A locating V for lenses must reach from a small positioning stage to the lens, whose axis is 88 mm from the stage's centre. This part carries the V and lets it be reset by 30 mm or more along that line for other lens sizes.

The stage's top is 40 mm square, with an M4 thread in its centre for a hand screw. Four M3 cap screws on a 32 mm square stand on it, with heads 5.5 mm across and 3 high. The V is a 3 mm plate, held by two M3 x 6 screws, 15 mm apart across the arm and 55 mm from the lens's axis. A drive wheel pushes the lens into the V with 5 N at 45 degrees to the arm. Dry, indoors; 60 a year.

The four screw heads can guide the arm, so it needs no groove or key. The gap between them is 32 - 5.5 = 26.5 mm; the arm is 26.2 mm wide and slides between them with 0.3 mm of play. The wheel's sideways share, 3.5 N at 88 mm, presses on the front heads with about 3.5 x (88 + 16)/32 = 11 N.

It is a flat piece, laser-cut from stainless plate, 100 mm long and 3.42 thick. Bare stainless bears the rubbing of the heads and the hand screw, where an anodised surface would wear through.

A slot 4.5 mm wide, with 34 mm between its end centres, gives the resetting range under one hand screw. The V's two M3 threads are tapped straight into the plate. Its 3.42 mm hold nearly seven turns, and a 6 mm screw through the 3 mm V ends inside it, so nothing scrapes the stage.

CAD program (build123d, mm):

```python
"""V arm."""

from build123d import *

CLEARANCE = {2: 2.2, 2.5: 2.7, 3: 3.4, 4: 4.5, 5: 5.5, 6: 6.6, 8: 9}
CENTRE = [(0, 0)]


def grid(first, second):
    return [(a, b) for a in first for b in second]


V_ARM_X = (-62, 38)
V_ARM_W = 26.2
V_ARM_T = 3.42
V_SLOT = (-12, 22)
V_SCREWS = grid((33,), (-7.5, 7.5))


def top(z, points=CENTRE):
    return [Pos(x, y, z) for x, y in points]


def span(width, middle=0):
    return middle - width / 2, middle + width / 2


CUT = Mode.SUBTRACT
DOWN = (Align.CENTER, Align.CENTER, Align.MAX)


def prism(corners, along, ends, mode=Mode.ADD):
    """Extrudes an outline along x, y or z. A corner is (a, b) or (a, b, radius)."""
    plane = {"x": Plane.YZ.offset(min(ends)), "y": Plane.XZ.offset(-max(ends)), "z": Plane.XY.offset(min(ends))}[along]
    with BuildSketch(plane) as outline:
        Polygon(*[corner[:2] for corner in corners], align=None)
        for a, b, radius in (corner for corner in corners if corner[2:] and corner[2]):
            fillet(outline.vertices().sort_by_distance((a, b, 0))[0], radius)
    extrude(outline.sketch, max(ends) - min(ends), dir=plane.z_dir, mode=mode)


def block(x, y, z, radius=0, along="z", mode=Mode.ADD):
    """A box between limits, with the edges along one axis rounded."""
    a, b, ends = {"x": (y, z, x), "y": (x, z, y), "z": (x, y, z)}[along]
    prism([(a[0], b[0], radius), (a[1], b[0], radius), (a[1], b[1], radius), (a[0], b[1], radius)], along, ends, mode)


def hole(places, d, depth):
    with Locations(*places):
        Cylinder(d / 2, depth, align=DOWN, mode=CUT)


def slot(places, length, width, depth, turn=0, mode=CUT):
    """A slot with length between its centres."""
    with BuildSketch(*[Plane(place) for place in places]) as outline:
        SlotCenterToCenter(length, width, rotation=turn)
    extrude(outline.sketch, -depth, mode=mode)


with BuildPart() as part:
    block(V_ARM_X, span(V_ARM_W), (0, V_ARM_T), 3)
    slot(top(V_ARM_T, [(sum(V_SLOT) / 2, 0)]), V_SLOT[1] - V_SLOT[0], CLEARANCE[4], V_ARM_T)
    hole(top(V_ARM_T, V_SCREWS), 3, V_ARM_T)

result = part.part
```
